Over the image sensor of a webcam we need a holder that carries the focus motor and an infrared filter, and keeps dust and stray light off the sensor.

Datum: the sensor board's front face, centred on the sensor; z towards the lens.
- Sensor: 7 x 7 x 0.9 mm.
- Board, 1.0 thick: 2.2 mm holes at x = ±10 for 2 x 6 tapping screws from behind; 1.5 mm locating holes at (8.8, 3.7) and (-8.8, -3.7).
- Focus motor with lens: 17 x 17 x 8 mm, its back at z = 5.5. It is levelled on wet glue with the sensor running, so it needs centring but not clamping.
- Two motor leads, 0.6 mm thick, leave its -y side at x = -4 and -6 and go down to the board outside the holder.
- Filter: 9 x 9 x 0.3 mm, behind the motor.

The motor weighs about 6 g with its lens. Assemblers should not be able to fit the holder the wrong way round. 100,000 a year.

Stray light rules out a pale or clear plastic, and the lens must keep its distance from the sensor, so I use stiff black polycarbonate, injection moulded.

The holder is a box 19.6 mm square with a roof at z = 5.5 for the motor. Lips 0.8 mm high stand round a 17.1 mm square, which centres the motor and leaves it free to be levelled on its glue. The lips stop beside the screw bosses.

A notch 3.2 mm wide lets the two leads out. There is a second one diagonally opposite, and the dowels match after half a turn too, so either way round is right.

The filter lies in a recess 9.4 mm square and 0.4 deep, 0.1 mm below the motor. Under it a 7.5 x 6 mm window leaves a ledge for glue on all sides.

Two 1.4 mm dowels, 0.8 long, place the holder without passing through the board. The bosses have 1.6 mm holes for the tapping screws.

The part in CadQuery (millimetres):

```python
"""Lens holder. Stands on the sensor board, z toward the lens."""

import math
import cadquery as cq

DRAFT = 1
PLAY = 0.2
ROOT_R = 0.4  # where the cavity's walls meet the roof
WALL = 1.5
BOSS_D = 4.2
PILOT_D = 1.6
MOTOR_AT, MOTOR_W, MOTOR_L = 6.5, 17, 8
HOLDER_PITCH, FILTER_W, FILTER_T = 20, 9, 0.3
HOLDER_W, LIP_H, DOWEL_D, DOWEL_Y = 19.6, 0.8, 1.5, 3.7  # lips centre the focus motor on the holder, and dowels the holder on the board
COIL_LEADS_X, LEAD_NOTCH = -5, 3.2  # the focus coil's two leads pass through a notch in the lip on the -y side
BOARD_T = 1
SENSOR_BOARD_AT = 20
HOLDER_L = SENSOR_BOARD_AT - MOTOR_AT - MOTOR_L
HOLDER_SCREWS = [(side * HOLDER_PITCH / 2, 0) for side in (1, -1)]
DOWELS = [(side * (HOLDER_W / 2 - 1), side * DOWEL_Y) for side in (1, -1)]


def lean(height, angle=DRAFT):
    return height * math.tan(math.radians(angle))


def rounded_square(width, radius):
    return cq.Sketch().rect(width, width).vertices().fillet(radius)


seat = cq.Workplane("XY", origin=(0, 0, HOLDER_L))

motor_seat = (
    seat.rect(MOTOR_W + PLAY / 2, MOTOR_W + PLAY / 2)
    .extrude(LIP_H)
    .edges("|Z")
    .fillet(1.8)
)
screw_gap = seat.rect(HOLDER_W, BOSS_D + 2).extrude(LIP_H)
lead_notches = (
    seat.pushPoints([(side * COIL_LEADS_X, -side * HOLDER_W / 2) for side in (1, -1)])  # two notches, so that it fits either way round
    .rect(LEAD_NOTCH, LEAD_NOTCH)
    .extrude(LIP_H)
)

bosses = (
    cq.Workplane("XY")
    .pushPoints(HOLDER_SCREWS)
    .circle(BOSS_D / 2 + lean(HOLDER_L))
    .extrude(HOLDER_L, taper=DRAFT)
)

dowels = (
    cq.Workplane("XY")
    .pushPoints(DOWELS)
    .circle((DOWEL_D - PLAY / 2) / 2)
    .extrude(-(BOARD_T - PLAY))
)

cavity = (
    cq.Workplane("XY")
    .placeSketch(rounded_square(HOLDER_W - 4, 1))
    .extrude(HOLDER_L - WALL, taper=DRAFT)
    .faces(">Z")
    .edges()
    .fillet(ROOT_R)
)

holder = (
    cq.Workplane("XY")
    .placeSketch(rounded_square(HOLDER_W, 3))
    .extrude(HOLDER_L + LIP_H, taper=DRAFT)
    .cut(motor_seat)
    .cut(screw_gap)
    .cut(lead_notches)
    .union(bosses)
    .union(dowels)
    .cut(cavity)
    .copyWorkplane(seat)
    .rect(FILTER_W + 0.4, FILTER_W + 0.4)
    .cutBlind(-(FILTER_T + 0.1))
    .copyWorkplane(seat)
    .rect(FILTER_W - 1.5, FILTER_W - 3)
    .cutBlind(-WALL)
    .copyWorkplane(seat)
    .pushPoints(HOLDER_SCREWS)
    .hole(PILOT_D)
)

result = holder
```
